A robot's torso has a cover that wraps round the back of its waist, between a band below, a back panel above and the chest cover in front. Coordinates: x rearward, z up from the floor, mm.
- The outer surface continues its neighbours'. In plan it is widest at x = -68 and closes behind in a full, rounded curve. Half width / rearmost x: z 515: 217 / 80; z 570: 215 / 50; z 640: 214 / 40; z 730: 213.5 / 42. Behind the widest line the flanks draw in by at least 3°.
- Seen from the side, the band's edge runs from (-160, 415) through (-62, 488), rounded there at radius 200, to (140, 700), the back panel's from (300, 478) through (-1, 668) to (-82, 755). The chest cover ends at x = -68.
- Visible gaps: even, below 1 mm.
- It takes knocks, no set load, and comes off for service.
- Volume: 200 a year.

Two hundred large, thin covers a year suit vacuum forming: one tool and a routed edge. The sheet is ABS, and the wall is 3 mm.

The shape is a U, open to the front. It starts just behind the widest line, at x = -67.2. The skin rounds over there, so at mid-height the first 5 mm or so have less than the 3° asked for, down to almost none at the edge. Behind that the flanks close in by 3° or more. So it comes off its tool straight, without an undercut, and so short a rim doesn't hold it. Carried past the widest line, it would lock on.

The rim still misses the 3°. To meet it, the cover's sections must leave the widest line at 3° from a corner there, instead of running smoothly over it. That takes less than 0.2 mm off the flanks, and the corner falls in the seam with the chest cover.

All edges keep 0.8 mm from the neighbours. That leaves a strip only about 40 mm high in the middle of the back, widening to about 250 mm at the front ends. The strip is the flexible spot, so it needs support from behind.

There are no holes, ribs or bosses: forming can't make bosses, and screws would show. Fixing blocks are bonded to the smooth inside instead.

CAD program (CadQuery, mm):

```python
"""Waist shell."""

import math
import cadquery as cq

BODY = (
    (10, -251.5, 255.2, 236, -50, 3.4, 4.4, 0, 0),
    (194, -247, 250.7, 231.5, -50, 3.4, 4.4, 0, 0),
    (214, -246.5, 250, 231, -50, 3.4, 4.4, 0, 0),
    (234, -246, 241.7, 230.5, -50, 3.4, 4.5, 0, 0),
    (254, -245.5, 241, 230, -50, 3.4, 4.5, 0, 0),
    (350, -243, 238.5, 227.5, -50, 3.4, 4.5, 0, 0),
    (376, -242.3, 236.5, 226.5, -53, 3.4, 4.6, 0.3, 1),
    (392, -241.8, 229, 225.5, -56, 3.4, 4.8, 0.6, 3),
    (440, -240.3, 179, 222, -65, 3.5, 4.8, 2, 8),
    (470, -239, 128, 219, -68, 3.7, 3.5, 3, 10),
    (515, -236, 80, 217, -68, 4.0, 2.8, 3, 8),
    (570, -227, 50, 215, -68, 4.4, 2.7, 3, 4),
    (640, -211, 40, 214, -68, 4.6, 2.8, 3, 3),
    (730, -188.5, 42, 213.5, -69, 4.3, 3.1, 3, 3),
    (775, -178, 45, 213, -78, 4.0, 3.4, 3, 3),
    (885, -151, 62, 213, -62, 3.6, 3.9, 3, 3),
    (970, -131, 83, 212, -50, 3.3, 4.2, 3, 3),
    (1050, -112, 110, 211, -38, 2.9, 4.4, 3, 3),
    (1090, -101, 128, 208, -33, 2.8, 4.4, 3, 3),
    (1120, -92, 144, 203, -26, 2.7, 4.4, 3, 3),
    (1165, -70, 174, 193, -10, 2.6, 4.4, 3, 3))
AROUND = 48  # points of a section
BACK_ZONE = (BODY, 440, 1165, 30, 180)
WALL = 3  # formed ABS covers
SEAM = 0.8  # gap between covers
BAND_TOP = ((-300, 338), (-160, 415, 200), (-62, 488, 200), (140, 700))
PANEL_EDGE = ((300, 478), (-1, 668, 25), (-82, 755, 30), (-27, 1125, 50), (40, 1147, 150), (300, 1147))
WAIST_SPLIT = -68  # seam that lets each cover leave its tool


def stations(rows):
    """How far each row lies along the profile, and the slopes of its sizes there, which never overshoot."""
    steps = [math.hypot(b[0] - a[0], max(abs(v - u) for u, v in zip(a[2:4], b[2:4]))) for a, b in zip(rows, rows[1:])]
    rates = [[(v - u) / h for u, v in zip(a, b)] for a, b, h in zip(rows, rows[1:], steps)]
    slopes = [[2 * p * q / (p + q) if p * q > 0 else 0 for p, q in zip(a, b)] for a, b in zip(rates, rates[1:])]
    run = [0]
    for h in steps:
        run.append(run[-1] + h)
    return run, [rates[0], *slopes, rates[-1]]


def row_at(rows, s):
    run, slopes = stations(rows)
    k = min(max(sum(r <= s for r in run) - 1, 0), len(rows) - 2)
    h = run[k + 1] - run[k]
    t = (s - run[k]) / h
    return [(1 + 2 * t) * (1 - t) ** 2 * a + t * (1 - t) ** 2 * h * p + t * t * (3 - 2 * t) * b + t * t * (t - 1) * h * q
            for a, b, p, q in zip(rows[k], rows[k + 1], slopes[k], slopes[k + 1])]


def crossing(rising, low, high):
    """Where a rising function passes zero."""
    for _ in range(40):
        middle = (low + high) / 2
        low, high = (middle, high) if rising(middle) < 0 else (low, middle)
    return low


def level(rows, z):
    return crossing(lambda s: row_at(rows, s)[0] - z, 0, stations(rows)[0][-1])


def on_skin(rows, s, turn):
    """A point of the skin; turn 0 is the back, 90 the right side, 180 the front."""
    z, front, back, half, widest, n_front, n_back, taper_front, taper_back = row_at(rows, s)
    c, d = math.cos(math.radians(turn)), math.sin(math.radians(turn))
    n, reach, taper = (n_back, back - widest, taper_back) if c > 0 else (n_front, widest - front, taper_front)
    r = (abs(c) ** n + abs(d) ** n) ** (-1 / n)
    return cq.Vector(widest + reach * r * c, (half - math.tan(math.radians(taper)) * reach * r * abs(c)) * r * d, z)


def skin_point(rows, s, turn):
    """A point of the skin and the way out there."""
    around = on_skin(rows, s, turn + 0.1) - on_skin(rows, s, turn - 0.1)
    upward = on_skin(rows, s + 1, turn) - on_skin(rows, s - 1, turn)
    return on_skin(rows, s, turn), around.cross(upward).normalized()


def ring(rows, s, depth, start=0, flat=True):
    """A section of the skin, moved inward by depth."""
    points = [p - n * depth for p, n in (skin_point(rows, s, start + 360 * k / AROUND) for k in range(AROUND))]
    if flat:
        z = sum(p.z for p in points) / AROUND
        points = [cq.Vector(p.x, p.y, z) for p in points]
    return cq.Wire.assembleEdges([cq.Edge.makeSpline(points, periodic=True, parameters=list(range(AROUND + 1)))])


def skin(zone, depth=0):
    """The solid inside a zone of the skin, or inside the surface that lies depth under it."""
    rows, low, high, steps, start = zone
    a, b = level(rows, low), level(rows, high)
    rings = [ring(rows, a + (b - a) * k / steps, depth, start, k in (0, steps)) for k in range(steps + 1)]
    return cq.Workplane(obj=cq.Solid.makeLoft(rings))


def outline(corners):
    """A side view through corners (x, z), rounded where a third number gives a radius."""
    wire = cq.Wire.makePolygon([cq.Vector(x, 0, z) for x, z, *_ in corners], close=True)
    for x, z, *radius in corners:
        if radius:
            corner = min(wire.Vertices(), key=lambda v: (v.Center() - cq.Vector(x, 0, z)).Length)
            wire = wire.fillet2D(radius[0], [corner])
    return wire


def grown(wire, by=SEAM):
    """The block across the whole body behind a side view, with a gap around it."""
    return cq.Workplane("XZ").add(wire.offset2D(by, "intersection")).toPending().extrude(300, both=True)


UNDER_TORSO = outline((*BAND_TOP, (300, 700), (300, 0), (-300, 0)))
PANEL = outline(PANEL_EDGE)

result = (
    cq.Workplane("XY", origin=(WAIST_SPLIT + SEAM, -300, 400))
    .box(70 - (WAIST_SPLIT + SEAM), 600, 780 - 400, centered=False)
    .cut(grown(UNDER_TORSO))
    .cut(grown(PANEL))
    .intersect(skin(BACK_ZONE))
    .cut(skin(BACK_ZONE, WALL))
)
```
